Rags wind themselves round any rotor in a sewer. This part is the fixed counter-blade that the rotor's knives cut against, and it should also keep the shaft between them clean.

Datum is the rotor's axis. Five knives, 9.5 mm thick at 28 mm pitch, sweep a 68 mm radius. The spacers between them are 48 mm across. The head's upright back wall is 75 mm behind the axis, and a 2 mm setting shim lies against it. The pump's inlet opens in that wall: 70 mm bore, centre 25 mm below the axis, and it must stay open. The roof is 116 mm above the axis.

The rotor stalls at 215 N·m, and its teeth work from 34 mm radius outward. The part must come out for sharpening and be adjustable to the knives. One per robot, 20 a year.

It has to hold an edge against grit, so I make it from 450 HB wear steel. The back is sawn on the slant from a strip, five slots are milled, and grinding the underside sharpens every edge at once.

The slots are 10 mm wide, which leaves 0.25 mm on each side of a knife for shearing. The fingers between them reach to 0.5 mm from the spacers and strip them.

The underside points at the rotor's axis and rises 20° toward the wall. A level one would cover the top 10 mm of the inlet; this one passes 17 mm above it.

If a tooth jams at 34 mm radius, one finger sees 6.3 kN about 34 mm from its root. At 18 x 39.5 mm that makes 46 MPa. At least 9 mm of steel joins the fingers behind the slots. Four M8 threads in the back face take screws from outside the wall, so nothing has to be unscrewed among the knives.

The part in CadQuery (millimetres):

```python
"""Comb. The counter-blade: the knives shear rags against its ground underside, z = 0, and its fingers strip the spacers. x is the rotor's axis."""

import math
import cadquery as cq

PITCH = {3: 0.5, 4: 0.7, 5: 0.8, 6: 1, 8: 1.25, 10: 1.5, 12: 1.75, 16: 2}
CORE = {3: 2.5, 4: 3.3, 5: 4.2, 6: 5, 8: 6.8, 10: 8.5, 12: 10.2, 16: 14}
SIDES = (-1, 1)
BACK_AT, BACK_T = 525, 12
CASING_AT = BACK_AT + BACK_T
CASING_L = 60
ELBOW_R = 95
NECK_L = 65
FLANGE_T = 10
GASKET_GAP = 2
FLANGE_AT = CASING_AT + CASING_L + NECK_L
ELBOW_AT = FLANGE_AT + 2 * FLANGE_T + GASKET_GAP
RISER_AT = ELBOW_AT + ELBOW_R
SHELL_T = 6
BACK_Y = -RISER_AT - ELBOW_R
ROTOR = (-955, -110)
ROTOR_R = 68
CORE_D = 48
KNIVES = 5
KNIFE_PITCH = 28
KNIFE_X = [(k - (KNIVES - 1) / 2) * KNIFE_PITCH for k in range(KNIVES)]
COMB_W, COMB_T, COMB_SLOT, COMB_RISE = 160, 39.5, 10, 20  # 0.25 mm on each side of a knife; its underside points at the rotor's axis, at this angle
COMB_GAP = 0.5
COMB_SHIM_T = 2
COMB_TAP = 18
COMB_SCREW_X = 70
COMB_SCREW_Z = (-76, -57)


def polar(r, angle, centre=(0, 0)):
    return centre[0] + r * math.cos(math.radians(angle)), centre[1] + r * math.sin(math.radians(angle))


def blind_taps(places, d, depth):
    """Tapped holes below the places; the core hole runs three pitches deeper."""
    return places.cboreHole(CORE[d], d, depth, depth + 3 * PITCH[d])


COMB_SCREWS = [(s * COMB_SCREW_X, z) for s in SIDES for z in COMB_SCREW_Z]
COMB_BACK, COMB_EDGE, COMB_ROOT = BACK_Y - SHELL_T - COMB_SHIM_T - ROTOR[0], CORE_D / 2 + COMB_GAP, ROTOR_R + COMB_GAP  # from the rotor's axis
COMB_TAPS = [(x, z - ROTOR[1]) for x, z in COMB_SCREWS]


def comb_face(reach, z):
    """The point (y, z) of the comb's upright face that lies so far behind the rotor's axis."""
    return (reach + z * math.sin(math.radians(COMB_RISE))) / math.cos(math.radians(COMB_RISE)), z


front = polar(COMB_EDGE, COMB_RISE)[0]
slots = (
    cq.Workplane("XY")
    .pushPoints([(x, 0) for x in KNIFE_X])
    .box(COMB_SLOT, 2 * COMB_ROOT, COMB_T, centered=(True, True, False))
)
comb = (
    cq.Workplane("YZ")
    .polyline([comb_face(front, 0), comb_face(COMB_BACK, 0), comb_face(COMB_BACK, COMB_T), comb_face(front, COMB_T)])
    .close()
    .extrude(COMB_W / 2, both=True)
    .cut(slots)
)
back = cq.Plane(
    origin=(0, *polar(COMB_BACK, -COMB_RISE)),
    xDir=(-1, 0, 0),
    normal=(0, *polar(1, -COMB_RISE)),
)

result = blind_taps(comb.copyWorkplane(cq.Workplane(back)).pushPoints(COMB_TAPS), 8, COMB_TAP)
```
